- Closes one side of a robot's forearm at the wrist. Each forearm needs two: one over a belt drive, one over a cable loop. 60 a year.
- Datum: the machined seam, with x along the forearm from the wrist's axis.
- Seam outline: 52 mm radius about x = 5, widening evenly to 59 mm about x = -300. It ends at a 10 mm high step at x = -250, which falls away at 45° beyond y = ±36.
- M3 threads: x = -232, y = ±52.4; x = -130, y = ±50.1; x = -54, y = ±48.4; and x = 52, y = 0.
- Belt side: pulleys at x = 0 and -175, up to 46 mm in diameter, with screw heads up to 15.7 mm above the seam.
- Cable side: an 11 mm bundle, up to 15.5 mm above the seam.
- A 3 mm foam gasket works at 2 mm.
- Coolant splashes, IP65; knocks from the hand.

Outline and screws are symmetrical about the forearm's axis, and both sides need nearly the same height. One shape therefore serves both. Its inside is 17.5 mm above the seam, which clears the highest screw head by 1.8 mm and the cables by 2 mm.

It is a shallow cup with a 3.5 mm rim and a 2.5 mm face. The sides and the nose lean inward, so they have no square edge to catch on the machine's door. An upright end at the step would have one: it would stand 10 mm above the forearm behind it, and more at both corners, where the step falls away. There it could catch as the arm draws back. The top 16 mm of that end therefore slope forward at 45°, inside and out, with a 2.5 mm wall. This leaves 2 mm upright above the gasket, which the step hides except at the corners, beyond y = ±42. The slope ends short of the pulleys and the cables, so it takes none of their room. A panel on the face stands 1.5 mm proud.

Each of the seven screws runs through a solid pillar. Its 6 mm foot passes the gasket and stands on the metal. That fixes the foam at 2 mm and takes the screw's force off the rim. The heads sit only 5 mm above the seam, sunk into the sloping side, so M3 x 12 screws do.

Sixty a year would not repay a mould. Sintered PA12 is tough, prints pillars and cup in one piece, and is painted.

CAD program (CadQuery, mm):

```python
"""Wrist cover.

The wrist's axis lies at x = 740 and the seam at y = 60. Here y points out of the seam, and z is the brief's y.
"""

import math
import cadquery as cq

FOREARM = 740
CLEAR = {3: 3.4, 4: 4.5, 5: 5.5, 6: 6.6, 8: 9, 10: 11, 12: 13.5, 16: 17.5}
HEAD = {3: 5.5, 4: 7, 5: 8.5, 6: 10, 8: 13, 10: 16, 12: 18}  # ISO 4762
FOAM_GAP = 2
FOREARM_STEP = 490
WRIST_OUTLINE = [(FOREARM + 5, 0, 52), (440, 0, 59)]
WRIST_SEAM = 60
WRIST_COVER_FACE = 80
WRIST_COVER_X = (508, 610, 686)
WRIST_PANEL = (570, 704, 42)
END_UPRIGHT = 2  # above the gasket; from there the end at the step slopes forward


def sin(angle):
    return math.sin(math.radians(angle))


def cos(angle):
    return math.cos(math.radians(angle))


def rounded(x0, x1, y0, y1, r):
    return [(x1 - r, y1 - r, r), (x0 + r, y1 - r, r), (x0 + r, y0 + r, r), (x1 - r, y0 + r, r)]


def flank_angles(circles):
    """The direction in which the straight flank after each circle looks."""
    angles = []
    for (x0, y0, r0), (x1, y1, r1) in zip(circles, circles[1:] + circles[:1]):
        angles.append(math.degrees(math.atan2(y1 - y0, x1 - x0) - math.acos((r0 - r1) / math.hypot(x1 - x0, y1 - y0))))
    return angles


def on_arc(circles, k, angle, inset):
    x, y, r = circles[k % len(circles)]
    return (x + (r - inset) * cos(angle), y + (r - inset) * sin(angle))


def outline(circles, inset, level):
    """Arcs and straight flanks round the circles, as a belt would run."""
    angles = flank_angles(circles)
    belt = cq.Workplane("XZ", origin=(0, level, 0)).moveTo(*on_arc(circles, 0, angles[-1], inset))
    for k in range(len(circles)):
        sweep = (angles[k] - angles[k - 1]) % 360
        belt = belt.threePointArc(
            on_arc(circles, k, angles[k - 1] + sweep / 2, inset),
            on_arc(circles, k, angles[k], inset),
        ).lineTo(*on_arc(circles, k + 1, angles[k], inset))
    return belt.close().val()


def lofted(circles, levels):
    """A ruled loft of one outline through (level, inset) pairs."""
    return cq.Workplane(obj=cq.Solid.makeLoft([outline(circles, inset, level) for level, inset in levels], True))


def behind_end(x):
    """What lies behind the end at x, with its slope of 45 degrees."""
    bend = WRIST_SEAM + FOAM_GAP + END_UPRIGHT
    return (
        cq.Workplane("XY")
        .polyline([(300, 0), (x, 0), (x, bend), (x + 100 - bend, 100), (300, 100)])
        .close()
        .extrude(100, both=True)
    )


def rods(d, a, b):
    """A rod at each screw, from y = a to y = b."""
    return cq.Workplane("XZ", origin=(0, b, 0)).pushPoints(WRIST_COVER_SCREWS).circle(d / 2).extrude(b - a)


WRIST_NOSE, WRIST_NOSE_R = WRIST_OUTLINE[0][0], WRIST_OUTLINE[0][2]
WRIST_TAPER = (WRIST_OUTLINE[1][2] - WRIST_NOSE_R) / (WRIST_NOSE - WRIST_OUTLINE[1][0])
WRIST_COVER_SCREWS = [*[(x, s * (WRIST_NOSE_R - 5 + (WRIST_NOSE - x) * WRIST_TAPER)) for x in WRIST_COVER_X for s in (1, -1)], on_arc(WRIST_OUTLINE, 0, 0, 5)]

foot, face, (x0, x1, h) = WRIST_SEAM + FOAM_GAP, WRIST_COVER_FACE, WRIST_PANEL

panel = lofted([(x1 - h / 2, 0, h / 2), *rounded(x0, x1, -h / 2, h / 2, 5)[1:3]], [(face - 1, 0), (face + 1.5, 2)])

cavity = (
    lofted(WRIST_OUTLINE, [(WRIST_SEAM, 3.5), (foot + 4, 4), (face - 2.5, 20.5)])
    .cut(behind_end(FOREARM_STEP + 4))
    .cut(rods(11, WRIST_SEAM, face))
)

cup = (
    lofted(WRIST_OUTLINE, [(foot, 0), (foot + 5, 1), (face, 20)])
    .union(panel)
    .cut(behind_end(FOREARM_STEP + 0.5))
    .cut(cavity)
    .union(rods(6, WRIST_SEAM, foot + 1))
    .cut(rods(HEAD[3] + 1, WRIST_SEAM + 5, face))
    .cut(rods(CLEAR[3], 0, face))
)

result = cup
```
